This piece carries the control electrics of a dispensing robot in a window of its bed plate. It is loaded on the bench, let in from above, and wired there.

Datum: window centre; x along its length.

- Window 408 × 208 mm, corners R8, in a 12 mm plate.
- M4 threads in the plate's top at x ±211, y 82 and −68.
- Five drivers, M3 fixings at x 0, ±81, ±162; y −95.5 and 16.5.
- Circuit board, M3 at x −150, −70, 10; y 29 and 95.
- Valve, M3 at (112, 57) and (148, 57); ejector, M3 at (176, 45) and (176, 69).
- M16 cable gland at (−172, 72), lead from below.
- Load about 1.6 kg; the machine is carted about.
- Nothing lower than 10 mm under the plate.
- 200 a year.

Everything goes in from above, so the tray is a shallow pan that hangs in the window. Flanges at its two ends lie on the plate and take four M4 screws.

It is 1.2 mm DC01, laser cut and bent, then zinc plated. A flat sheet this thin would sag and drum over 400 mm; the four upturned walls stiffen it. They stand 1.2 mm clear of the window's edges and stop 8 mm short of its ends, which clears the round corners and leaves no corner to weld.

The floor's top is level with the plate's underside, so only the sheet's own 1.2 mm stands below, plus nuts and gland.

Threads in 1.2 mm sheet would not hold. The twenty M3 fixings are therefore 4.2 mm holes for pressed-in nuts and standoffs, so parts can be changed from above. The gland gets a 16.2 mm hole.

The part in build123d (millimetres):

```python
"""Driver tray, placed as in the robot: the window's centre is at x 330, y -187, and the plate's underside at z 60."""

from build123d import *

SHEET = 1.2
CLEARANCE = {3: 3.4, 4: 4.5, 5: 5.5, 6: 6.6, 8: 9}
CLINCH_HOLE = {3: 4.2, 4: 5.4}
BED_Z = 60
BED_T = 12
BED_TOP = BED_Z + BED_T
WINDOW_X, WINDOW_Y, WINDOW_R = (126, 534), (83, 291), 8
TRAY_PLAY, TRAY_FLANGE = 1.2, 12.5  # the trays are pans that are let into the bed's windows from above and hang by their flanges
TRAY_SCREWS = [(x, y) for x in (WINDOW_X[0] - 7, WINDOW_X[1] + 7) for y in (105, 255)]
TRAY_Z, TRAY_TOP = BED_Z - SHEET, BED_Z
DRIVERS = [(168 + 81 * k, -226.5) for k in range(5)]  # U1, U2, Z, X, Y
DRIVER_BOLTS = [(0, -56), (0, 56)]
BOARD_AT = (260, -125)
BOARD_HOLES = [(x, y) for x in (-80, 0, 80) for y in (-33, 33)]
PENDANT_PORT, VALVE_AT, EJECTOR_AT = (158, -115), (460, -130), (506, -130)
VALVE_BOLTS, EJECTOR_BOLTS = [(-18, 0), (18, 0)], [(0, -12), (0, 12)]


def facing(way, across, points):
    return [Location(Plane(origin=p, x_dir=across, z_dir=way)) for p in points]


def top(z, points):
    return facing((0, 0, 1), (1, 0, 0), [(x, y, z) for x, y in points])


def about(centres, pattern):
    return [(a + u, b + v) for a, b in centres for u, v in pattern]


DOWNWARD = (Align.CENTER, Align.CENTER, Align.MAX)
CUT = Mode.SUBTRACT


def outline(*corners):
    """A polygon; a third number rounds that corner."""
    with BuildSketch() as sketch:
        Polygon(*[c[:2] for c in corners], align=None)
        for radius in sorted({c[2] for c in corners if len(c) > 2}):
            fillet([sketch.vertices().sort_by_distance((*c[:2], 0))[0] for c in corners if c[2:] == (radius,)], radius)
    return sketch.sketch


def bent(corners, t=SHEET):
    """The section of a bent sheet that lies left of these corners. Bends have one thickness inside; a third number is a larger outside radius."""
    points = [Vector(*c[:2]) for c in corners]
    ways = [(b - a).normalized() for a, b in zip(points, points[1:])]
    lefts = [Vector(-w.Y, w.X) for w in ways]
    this, other = [corners[0]], [tuple(points[0] + lefts[0] * t)[:2]]
    for k in range(1, len(points) - 1):
        outside = corners[k][2] if len(corners[k]) > 2 else 2 * t
        radii = (outside, outside - t) if ways[k - 1].cross(ways[k]).Z > 0 else (outside - t, outside)
        mitre = points[k] + (lefts[k - 1] + lefts[k]) * (t / (1 + lefts[k - 1].dot(lefts[k])))
        this.append((*corners[k][:2], radii[0]))
        other.append((mitre.X, mitre.Y, radii[1]))
    return outline(*this, corners[-1], tuple(points[-1] + lefts[-1] * t)[:2], *reversed(other))


def along_x(sketch, x0, x1, mode=Mode.ADD):
    """Extrudes a sketch of (y, z)."""
    extrude(Plane.YZ.offset(x0) * sketch, amount=x1 - x0, dir=(1, 0, 0), mode=mode)


def along_y(sketch, y0, y1, mode=Mode.ADD):
    """Extrudes a sketch of (x, z)."""
    extrude(Plane.XZ.offset(-y0) * sketch, amount=y1 - y0, dir=(0, 1, 0), mode=mode)


def drilled(places, diameter, depth):
    with Locations(*places):
        Cylinder(diameter / 2, depth, align=DOWNWARD, mode=CUT)


def clear(places, size, depth=SHEET):
    drilled(places, CLEARANCE[size], depth)


def for_clinch(places, size, thickness=SHEET):
    drilled(places, CLINCH_HOLE[size], thickness)


def tray(side):
    """Its four walls stop short of the window's round corners."""
    (x0, x1), (y0, y1), flange = WINDOW_X, sorted(side * y for y in WINDOW_Y), BED_TOP + SHEET
    along_x(bent([(y0 + TRAY_PLAY, BED_TOP), (y0 + TRAY_PLAY, TRAY_Z), (y1 - TRAY_PLAY, TRAY_Z), (y1 - TRAY_PLAY, BED_TOP)]), x0 + WINDOW_R, x1 - WINDOW_R)
    along_y(bent([(x0 - TRAY_FLANGE, BED_TOP), (x0 + TRAY_PLAY, BED_TOP), (x0 + TRAY_PLAY, TRAY_Z), (x1 - TRAY_PLAY, TRAY_Z), (x1 - TRAY_PLAY, BED_TOP), (x1 + TRAY_FLANGE, BED_TOP)]), y0 + WINDOW_R, y1 - WINDOW_R)
    clear(top(flange, [(x, side * y) for x, y in TRAY_SCREWS]), 4)


with BuildPart() as part:
    tray(-1)
    for_clinch(top(TRAY_TOP, about(DRIVERS, DRIVER_BOLTS) + about([BOARD_AT], BOARD_HOLES) + about([VALVE_AT], VALVE_BOLTS) + about([EJECTOR_AT], EJECTOR_BOLTS)), 3)
    drilled(top(TRAY_TOP, [PENDANT_PORT]), 16.2, SHEET)  # M16 cable gland

result = part.part
```
